Nine fins cool the body tube of a 250 W diffusion pump. Eight are this part, so 12,000 a year; the lowest is made separately, with the same upper side.

The fins slide down over a tube turned to 56.6 mm. They stand at equal pitch, with 71.2 mm between the top faces of the first and ninth. They must space themselves, without loose parts. A fan blows 50 m³/h from front to back, at up to 35 °C. Aim for no more than 5 K between a fin's root and its edge.

On the left, a flat switch plate lies against the upper fins, 40 mm from the tube's axis, and takes its heat from them. Two bushes, 5.5 mm across, stand 2.3 mm in from it. They sit 24.5 mm in front of the axis, 10 and 34 mm below the top fin's face. On the right, a KF16 flange clamp begins 43 mm from the axis. A side arm 22 mm across also leaves the tube on the right, under the lowest fin's plate, with its axis 88 mm below the top fin's face.

The finished body passes through a furnace at about 800 °C.

Each fin sheds about 28 W (250 W / 9). In 1.2 mm copper the drop to the edge is about 4 K (28 W × ln(45/28.3) / (2π × 390 W/m·K × 1.2 mm)). Mild steel would drop about 34 K, and aluminium would melt in the furnace.

The plate is 80 mm square. Its left and right sides fold down 8.4 mm, along the air stream. They add about a quarter to the surface and give the switch plate a face to lie on.

Four 5 mm tabs on these sides set the pitch. They reach 12.1 mm below the fin's top and stand in slots 3.2 mm deep in the fin below, which leaves 8.9 mm.

A collar drawn 3 mm below the plate lengthens the brazed contact with the tube. Its bore is 56.7 mm, for 0.05 mm of filler a side. A notch 8 mm wide clears the bushes, and the right edge has a 17 mm relief. Only the lowest fin needs the relief, as its side would reach 2.6 mm below the top of the side arm. These eight stand clear of the arm, and have the relief because they share that fin's upper side.

At 12,000 a year, a progressive die pays for itself.

CAD program (OpenSCAD, mm):

```openscad
// Fin.

$fn = 192;

SLIP = 0.1;
FIN_SEAT = 56.6;
FIN_W = 80;
FIN_T = 1.21;
FIN_SIDE = 8.4;
FIN_PITCH = 8.9;
FIN_BORE = FIN_SEAT + SLIP;
COLLAR_H = 3;
TAB_Y = 33;
TAB_W = 5;
SLOT_W = 5.4;
SLOT_DEEP = 3.2;
NOTCH_Y = -24.5;
NOTCH_W = 8;
NOTCH_DEEP = 6.5;
RELIEF_W = 17;
RELIEF_DEEP = 4;
tab_end = FIN_PITCH + SLOT_DEEP;
eps = 0.01;

module rounded_rectangle(w, h, r) {
    offset(r = r) square([w - 2 * r, h - 2 * r], center = true);
}

module channel_profile() {
    difference() {
        translate([0, -FIN_W / 2])
            rounded_rectangle(FIN_W, FIN_W, 2 * FIN_T);
        translate([0, -FIN_T - FIN_W / 2])
            rounded_rectangle(FIN_W - 2 * FIN_T, FIN_W, FIN_T);
    }
}

module side_profile() {
    square([FIN_W, 2 * FIN_SIDE], center = true);
    for (y = [-TAB_Y, TAB_Y])
        translate([y, 0]) square([TAB_W, 2 * tab_end], center = true);
}

module folded_sheet() {
    intersection() {
        rotate([90, 0, 0])
            linear_extrude(FIN_W + 2, center = true) channel_profile();
        rotate([90, 0, 90])
            linear_extrude(2 * FIN_W, center = true) side_profile();
    }
}

module edge_cutouts() {
    // clears the switch's rivet bushes
    translate([-FIN_W / 2, NOTCH_Y])
        hull()
            for (side = [-1, 1])
                translate([side * (NOTCH_DEEP - NOTCH_W / 2), 0])
                    circle(d = NOTCH_W);
    // clears the side arm on the lowest fin, which shares this outline
    translate([FIN_W / 2, 0])
        rounded_rectangle(2 * RELIEF_DEEP, RELIEF_W, FIN_T);
}

difference() {
    union() {
        difference() {
            folded_sheet();
            for (x = [-FIN_W / 2, FIN_W / 2], y = [-TAB_Y, TAB_Y])
                translate([x, y, 0])
                    cube([2 * SLOT_DEEP, SLOT_W, 2 * SLOT_DEEP], center = true);
            translate([0, 0, -FIN_PITCH])
                linear_extrude(FIN_PITCH + eps) edge_cutouts();
        }
        translate([0, 0, -FIN_T - COLLAR_H])
            cylinder(d = FIN_BORE + FIN_T, h = FIN_T + COLLAR_H);
    }
    translate([0, 0, -FIN_T - COLLAR_H - eps])
        cylinder(d = FIN_BORE, h = FIN_T + COLLAR_H + 2 * eps);
}
```
